The swivel joint of a robot arm is hollow, and its cables rise through the middle. I need the fixed tube that keeps them away from the turning gears and keeps the gear grease out of the cable space.

Heights are from the underside of the base's deck, on the swivel axis:
- Deck bore 90 H7, from 0 to 30. Below it is a faced seat, 104 across.
- A gear sleeve with an 84 mm bore turns round the tube at 1,000 rpm, from 72 to 208.
- A lip seal for an 80 mm shaft sits at 209 to 219. It turns with the arm, at up to 175°/s, and comes down over the tube at assembly.
- The tube may end no higher than 240.

The cable bundle is about 24 mm across and twists half a turn each way. There is no outside load. We make 1,000 a year.

The seal sets the outside at 80 mm, which leaves 2 mm all round inside the turning sleeve. A 70 mm bore keeps a 5 mm wall and gives the bundle plenty of room to twist.

I turn it from C45 tube in two chuckings and blacken it. That alone doesn't give the lip a proper track: C45 as bought has only about 200 HB, where a lip seal wants at least 45 HRC, and the spiral marks from turning can pump grease past the lip. Before it is made, the drawing must call for the 80 mm surface from 205 to 220 to be induction-hardened to at least 45 HRC and plunge-ground to Ra 0.2 to 0.8 µm.

The lower end is a press seat, 90.08 mm across and 26 long, in the deck's bore. That holds the tube and closes the joint against grease without screws. A 96 mm collar, 6 thick, stops against the deck's underside, so the tube goes in from below to a fixed height.

The top stands at 226, 7 mm past the seal. Its last 6 mm taper to 76, so the lip opens gradually as the arm is lowered and isn't cut or folded. The full 80 mm begins just above the seal's place.

CAD program (build123d, mm):

```python
"""J1 guard tube, upright along z. The deck's underside is at z = 130."""

import math
from collections import namedtuple
from build123d import *

X = Vector(1, 0, 0)
Y = Vector(0, 1, 0)
Round = namedtuple("Round", "outside inside edge cords nose", defaults=((), 0.5, (), ()))
STOCK = 3  # on cast faces that are machined
LEAD_IN = 0.6
DRILL_POINT, DOT_POINT = 140, 118
WIDE_PRESS = 0.08
CORD_GROOVE = 2.8
CORD_DEPTH = 1.5
PITCH = {3: 0.5, 4: 0.7, 5: 0.8, 6: 1, 8: 1.25, 10: 1.5, 12: 1.75, 16: 2, 20: 2.5}
FINE_PITCH = {16: 1.5, 18: 1}
J1_TUBE = Round([(96, 124, 130), (90 + WIDE_PRESS, 130, 156), (80, 156, 356)], [(70, 124, 356)], 1, nose=(76, 356, 350))  # the nose opens the seal's lip


def across(way, level=0):
    """The plane square to an axis, with its sketch in (x, y), (x, z) or (y, z)."""
    if abs(way.Z):
        return Plane.XY.offset(level)
    return Plane.XZ.offset(-level) if abs(way.Y) else Plane.YZ.offset(level)


def aimed(at, way, spin=0):
    """The place of a round piece whose z points along way."""
    return Plane(Vector(at), x_dir=Y if abs(way.X) > 1e-6 else X, z_dir=way).location * Rot(0, 0, spin)


def corners(length, width, u=0, v=0):
    return [(u + a * length / 2, v + b * width / 2) for a, b in ((-1, -1), (1, -1), (1, 1), (-1, 1))]


Facing = namedtuple("Facing", "outline way rise island", defaults=(STOCK + 1, ()))
Bore = namedtuple("Bore", "at way d depth fit rise", defaults=(False, STOCK + 1))
Holes = namedtuple("Holes", "kind points way d depth rise fine", defaults=(0, False))  # kind: drill, tap, ream, seat or dot
Groove = namedtuple("Groove", "at way bore d width")  # in a bore, from at toward way
Backing = namedtuple("Backing", "at way d cutter width arcs")  # the far side of a flange, faced down to d with a disc; all round if it has no arcs
CUT = Mode.SUBTRACT


def spun(profile):
    """A profile of (radius, z), turned about z."""
    return Solid.revolve(Face(Wire.make_polygon([(r, 0, z) for r, z in profile])), 360, Axis.Z)


def revolved(profile, places=(Location(),), mode=Mode.ADD):
    add([spun(profile).moved(place) for place in places], mode=mode)


def contour(steps, edge, side):
    """(radius, z) along steps, with a lead-in on each edge that stands out. side: 1 outside, -1 in a bore."""
    points = []
    for k, (d, start, end) in enumerate(steps):
        for z, other, way in ((start, k - 1, 1), (end, k + 1, -1)):
            drop = side * (d - steps[other][0]) / 2 if 0 <= other < len(steps) else math.inf
            pair = [(d / 2 - side * edge, z), (d / 2, z + way * edge)] if drop > 1.5 * edge else [(d / 2, z)]
            points += pair[::way]
    return points


def section_of(shape):
    """The outside and the inside of a turned piece, both with z rising."""
    outside, inside = contour(shape.outside, shape.edge, 1), contour(shape.inside, shape.edge, -1)
    start, end = outside[0][1], outside[-1][1]
    if shape.nose:
        d, tip, foot = shape.nose
        outside = [(d / 2, tip), (outside[1][0], foot), *outside[2:]] if tip < foot else [*outside[:-2], (outside[-2][0], foot), (d / 2, tip)]
    if not inside:
        return outside, [(0, start), (0, end)]
    d, _, floor = shape.inside[-1]
    return outside, inside if floor == end else [*inside[:-2], (d / 2, floor), (0, floor), (0, end)]


def turned(shape):
    outside, inside = section_of(shape)
    revolved(outside + inside[::-1])
    for pilot, z in shape.cords:
        cord_groove(pilot, z)


def pitch_of(holes):
    return (FINE_PITCH if holes.fine else PITCH)[holes.d]


def pilot_drill(holes):
    """Diameter and depth of the drill that goes before a tap or a reamer."""
    if holes.kind == "tap":
        return round(holes.d - pitch_of(holes) + 0.01, 1), holes.depth + 3 * pitch_of(holes)
    return (holes.d - 0.2, holes.depth + 1) if holes.kind == "ream" else (holes.d, holes.depth)


def swept(cut):
    """What the tools take away for one feature."""
    if isinstance(cut, Facing):
        return [Solid.extrude(Face(Wire.make_polygon(cut.outline), [Wire.make_polygon(cut.island)] if cut.island else []), cut.way * cut.rise)]
    r = cut.d / 2
    if isinstance(cut, Backing):
        if not cut.arcs:
            return [spun(corners(cut.cutter, cut.width, r + cut.cutter / 2, -cut.width / 2)).moved(aimed(cut.at, cut.way))]
        with BuildSketch(across(cut.way, cut.at.X), mode=Mode.PRIVATE) as paths:
            for start, end in cut.arcs:
                SlotArc(Edge.make_circle(r + cut.cutter / 2, start_angle=start, end_angle=end), cut.cutter)
        return [Solid.extrude(face, cut.way * -cut.width) for face in paths.sketch.faces()]
    if isinstance(cut, Groove):
        return [spun([(0, 0), (r, 0), (r, cut.width), (0, cut.width)]).moved(aimed(cut.at, cut.way))]
    if isinstance(cut, Bore):
        mouth = [(r + LEAD_IN + 0.2, 0.2), (r, -LEAD_IN)] if cut.fit else [(r, cut.rise)]
        return [spun([(0, mouth[0][1]), *mouth, (r, -cut.depth), (0, -cut.depth)]).moved(aimed(cut.at, cut.way))]
    drill, depth = pilot_drill(cut)
    tip = 0 if cut.kind == "seat" else drill / 2 / math.tan(math.radians((DOT_POINT if cut.kind == "dot" else DRILL_POINT) / 2))
    pilot = [(drill / 2, -cut.depth), (drill / 2, -depth)] if depth > cut.depth else []
    hole = spun([(0, cut.rise), (r, cut.rise), (r, -cut.depth), *pilot, (0, -depth - tip)])
    return [hole.moved(aimed(p, cut.way)) for p in cut.points]


def machine(cuts):
    for kind in (Facing, Backing, Bore, Groove, Holes):
        tools = [solid for cut in cuts if isinstance(cut, kind) for solid in swept(cut)]
        if tools:
            add(tools, mode=CUT)


def cord_groove(pilot, z):
    revolved(corners(2 * CORD_DEPTH, CORD_GROOVE, round(pilot) / 2, z), mode=CUT)


shape = J1_TUBE
cuts = ()

with BuildPart() as piece:
    turned(shape)
    machine(cuts)

result = piece.part
```
